Seven thin signal wires link a servo motor's encoder to its drive. We need the block that holds their socket contacts in the cable's plug.

Heights are from the seat on the motor. Seven pins, 0.5 in diameter with tips at 3.0, stand in two rows 1.8 apart: four at x = ±0.9 and ±2.7, three at x = 0 and ±1.8. The pocket round them is centred on the pattern, 8.48 x 4.78 below a lead-in that opens to 9.1 x 5.4 at its mouth, with two corners cut by 1.2 on the side of the three. Its floor is at 0.2; its wall ends at 4.2 and is 10.2 x 6.5 outside. The plug's shell has a recess for that same outline, with its ceiling at 5.4.

The contacts are 0.8 thick with a barb of 1.04, and start at 1.1. A reversed plug would land on the pins with the plastic between its holes and bend them, so it must not go in. About 100 °C; 60,000 a year.

Reversal is stopped by shape: the body, 8.2 x 4.5 mm, has the same two cut corners as the pocket, so turned round it meets solid wall before any pin touches.

Each contact is pushed from the top into a round cavity of 1.0 mm. Its 1.04 barb bites there, while the 0.8 mm tines below stay free to spring. The cavity ends at 1.1, which is the contact's stop. A 0.6 mm hole goes on to the nose and opens there to 1.2, to catch a pin that is slightly bent. At least 0.8 mm of plastic remains between cavities.

The nose is at 0.3, 0.1 off the pocket's floor, with a 0.4 chamfer. A flange of 10.2 x 6.5, from 4.3 to 5.4, fills the shell's recess and passes the plugging force to its ceiling.

Material is flame-retardant PBT with 30 % glass, injection moulded; core pins from both sides meet at the contacts' stops, so no slide is needed.

CAD program (build123d, mm):

```python
"""Encoder plug insert."""

from build123d import *

SHROUD_WALL, PLUG_PLAY, SHROUD_LEAD, NOSE_LEAD = 0.9, 0.1, 0.35, 0.4
SIGNAL_PITCH = 1.8
SIGNAL_PIN_D = 0.5
SIGNAL_CAVITY_D = 1
SIGNAL_PINS = [(SIGNAL_PITCH * (k - 3) / 2, SIGNAL_PITCH / 2 * (1 if k % 2 else -1)) for k in range(7)]
SIGNAL_INSERT, SIGNAL_FLOOR, SIGNAL_SHROUD_TOP, SIGNAL_STEP_Z = (8.2, 4.5), 0.2, 4.2, 5.4


def rounded(points, radius, plane=Plane.XY, inset=0):
    """A polygon, given anticlockwise, with rounded corners."""
    with BuildSketch(plane) as outline:
        Polygon(*points, align=None)
        if inset:
            offset(amount=-inset, kind=Kind.INTERSECTION)
        fillet(outline.vertices(), radius)
    return outline.sketch


def pad(size, radius, z, at=(0, 0), grow=0, turn=0):
    """A rounded rectangle at height z."""
    with BuildSketch(Plane.XY.offset(z)) as outline:
        with Locations(at):
            RectangleRounded(size[0] + 2 * grow, size[1] + 2 * grow, radius, rotation=turn)
    return outline.sketch


def discs(d, z, places=((0, 0),)):
    with BuildSketch(Plane.XY.offset(z)) as circles:
        with Locations(*places):
            Circle(d / 2)
    return circles.sketch


def at_height(part, z):
    return part.edges().filter_by(Plane.XY).filter_by_position(Axis.Z, z - 0.01, z + 0.01)


SIGNAL_SHROUD = tuple(size + 2 * (PLUG_PLAY + SHROUD_WALL) for size in SIGNAL_INSERT)


def signal_insert_outline(z, grow=0):
    """Keyed by two cut corners on the side of the short row."""
    x, y = (size / 2 + grow for size in SIGNAL_INSERT)
    return rounded([(-x, -y), (x, -y), (x, y - 1.2), (x - 1.2, y), (1.2 - x, y), (-x, y - 1.2)], 0.7, Plane.XY.offset(z))


SIGNAL_NOSE_Z = SIGNAL_FLOOR + PLUG_PLAY
SIGNAL_CONTACT_Z = (SIGNAL_NOSE_Z + 0.8, SIGNAL_STEP_Z + 0.4)

with BuildPart() as insert:
    extrude(signal_insert_outline(SIGNAL_STEP_Z), SIGNAL_NOSE_Z - SIGNAL_STEP_Z, taper=0.55)
    chamfer(at_height(insert, SIGNAL_NOSE_Z), NOSE_LEAD)
    extrude(pad(SIGNAL_SHROUD, 1.7, SIGNAL_STEP_Z), SIGNAL_SHROUD_TOP + PLUG_PLAY - SIGNAL_STEP_Z)
    extrude(discs(SIGNAL_CAVITY_D, SIGNAL_CONTACT_Z[0], SIGNAL_PINS), SIGNAL_STEP_Z, mode=Mode.SUBTRACT)
    with Locations(Plane.XY.offset(SIGNAL_NOSE_Z).rotated((0, 180, 0))), Locations(*SIGNAL_PINS):
        CounterSinkHole(SIGNAL_PIN_D / 2 + 0.05, SIGNAL_PIN_D / 2 + SHROUD_LEAD, 1, 70)

result = insert.part
```
